- Keeps wash water out of a battery compartment, along the hinged rear edge of its lid.
- Datum: the body's rear face and centreline; heights from the rear panel's top flange, on which the seal is stuck.
- The flange is free for 9 mm ahead of the rear face; its last 4 mm round down into the panel. Farther ahead, 2 mm cover sheets lie on it from 194 mm either side of the centreline outward.
- The lid's rear wall is 2 mm thick, flush with the rear face. Shut, its lower edge stands 6 mm above the flange.
- Two side seals, each 9 mm wide, end 9 mm ahead of the rear face. They lie between 192 and 201 mm either side of the centreline.
- The lid is shut by hand with one latch and opened daily.
- Sun, rain and hose spray.
- 200 a year.

The lid is folded sheet and its edge will not be perfectly straight, so the seal must give several millimetres under a light hand. Soft EPDM sponge does that and stands sun and water. The strip is a plain rectangle, cut from sheet and glued down.

It is 10 mm high against a 6 mm gap, a nominal squeeze of 4 mm. The lid's wall stands over the flange's rounded edge, so the real squeeze is less there and must be tested. The width is the full 9 mm of free flange. At 402 mm long it reaches the outer edges of both side seals and closes their ends, which leaves no open corner.

The part in CadQuery (millimetres):

```python
"""Rear seal. x runs to the rear from the strip's front edge, which lies 9 mm ahead of the body's rear face; y = 0 is the centreline, z = 0 the flange's top."""

import cadquery as cq

SHEET = 2
TOP_Y = 196
REAR_SEAL_H = 10
SEAL_W = 9
SEAL_Y = TOP_Y - 2 * SHEET

length = 2 * (SEAL_Y + SEAL_W)
high = REAR_SEAL_H

seal = cq.Workplane("XY").box(SEAL_W, length, high, centered=(False, True, False))

result = seal
```
